Mounts the motor that drives a sewing hook by belt. The datum is the hook shaft's axis, on the housing's end face.

- Housing: M5 threads 10 mm deep, 24 mm to each side, 12 mm above and 22 mm below the axis.
- The hook shaft is 12 mm. Its end bearing, 28 mm outside, lies flush with the face and is pushed outward by a 60 N spring washer. Something must hold it in.
- Belt: endless, 350 mm long, 5 mm pitch, on 20 teeth at the hook and 40 at the motor, which hangs straight below. The centre distance must adjust by 3 mm.
- Motor: 60 mm square flange, 50 mm spigot, four M5 screws on a 70 mm circle, 8 mm flange, 16 mm screws. Peak 3.8 N m. It sits on the housing's side, with its shaft through the plate.
- A sewing table lies 22 mm above the axis.
- It rides on a carriage; 200 a year.

One plate can do three jobs here: carry the motor, tension the belt and keep the bearing in.

The belt fixes the centre distance at 98.7 mm: 2 × 98.7 + 150 + 2.6 = 350 mm. The four holes to the housing are slots with 3 mm of travel, so the whole plate slides down to tighten the belt.

The hole round the hook shaft is 24 mm, so a 2 mm lip covers the 28 mm bearing. With the plate 1.5 mm off centre, 0.5 mm of lip still remains at the narrowest place, and the hole stays clear of the turning inner ring.

It is milled from 6061, light for the carriage and easy to bore. The 50 mm spigot bore centres the motor and has a lead-in. At 8 mm thick, the plate gives the motor's M5 screws 8 mm of thread.

The plate is 70 mm wide, 5 mm past the flange on each side, and ends 20 mm above the axis, under the table.

CAD program (build123d, mm):

```python
"""Hook motor plate. Slides down on its four screws to tension the belt, and keeps the hook shaft's bearings in their bore."""

import math
from build123d import *

X = Vector(1, 0, 0)
Y = Vector(0, 1, 0)
ORIGIN = [(0, 0, 0)]
CLEAR = {3: 3.4, 4: 4.5, 5: 5.5, 6: 6.6, 8: 9, 10: 11, 12: 13.5}
LEAD_IN = 0.5
WHEEL_BORE = 28
HOOK_MOTOR_SCREW = 35 / math.sqrt(2)
HOOK_BELT_TAKE_UP = 3
HOOK_Y = (-35, 78)
HOOK_HEIGHT = (-33, 22)
END_PLATE_SCREWS = ((-24, 24), (-22, 12))
HOOK_MOTOR_DROP = 98.7
END_PLATE_T = 8
HOOK_PILOT = 50


def pm(value, about=0):
    return (about - value, about + value)


def grid(xs, ys, zs):
    """Every combination of the given coordinates; each is a number or several."""
    each = lambda v: (v,) if isinstance(v, (int, float)) else v
    return [Vector(x, y, z) for x in each(xs) for y in each(ys) for z in each(zs)]


def toward(point, way, across=None):
    """The place at a point whose z points along way."""
    return Plane(origin=point, x_dir=across, z_dir=way).location


def bosses(d, length, way, points, mode=Mode.ADD):
    with Locations(*[toward(p, way) for p in points]):
        Cylinder(d / 2, length, align=(Align.CENTER, Align.CENTER, Align.MIN), mode=mode)


def holes(d, depth, way, points):
    bosses(d, depth, way, points, Mode.SUBTRACT)


def lead_in(d, way, points):
    with Locations(*[toward(p, way) for p in points]):
        Cone(d / 2 + LEAD_IN, d / 2, LEAD_IN, align=(Align.CENTER, Align.CENTER, Align.MIN), mode=Mode.SUBTRACT)


def oblong(us, vs, r=0):
    """A rectangle between two pairs of coordinates."""
    with BuildSketch() as face:
        with Locations((sum(us) / 2, sum(vs) / 2)):
            Rectangle(abs(us[1] - us[0]), abs(vs[1] - vs[0]))
        if r:
            fillet(face.vertices(), r)
    return face.sketch


def prism(sketch, way, ends, mode=Mode.ADD):
    """Extrudes a sketch between two coordinates. It is drawn in (y, z) for X, in (x, z) for Y, in (x, y) for Z."""
    plane = Plane.YZ if way == X else Plane.XZ if way == Y else Plane.XY
    extrude(Pos(way * min(ends)) * (plane * sketch), abs(ends[1] - ends[0]), way, mode=mode)


def slots(width, travel, angle, points):
    with BuildSketch() as face:
        with Locations(*points):
            SlotCenterToCenter(travel, width, rotation=angle)
    return face.sketch


def hook_motor_plate_outline():
    return oblong(pm(-HOOK_Y[0]), (-HOOK_MOTOR_DROP - 33, HOOK_HEIGHT[1] - 2), 4)


def tension_slot_outline(points):
    return slots(CLEAR[5], HOOK_BELT_TAKE_UP, 90, points)


with BuildPart() as plate:
    prism(hook_motor_plate_outline(), X, (0, END_PLATE_T))
    holes(WHEEL_BORE - 4, END_PLATE_T, X, ORIGIN)
    prism(tension_slot_outline(grid(*END_PLATE_SCREWS, 0)), X, (0, END_PLATE_T), Mode.SUBTRACT)
    holes(HOOK_PILOT, END_PLATE_T, X, [(0, 0, -HOOK_MOTOR_DROP)])
    lead_in(HOOK_PILOT, X, [(0, 0, -HOOK_MOTOR_DROP)])
    holes(5, END_PLATE_T, X, grid(0, pm(HOOK_MOTOR_SCREW), pm(HOOK_MOTOR_SCREW, -HOOK_MOTOR_DROP)))

result = plate.part
```
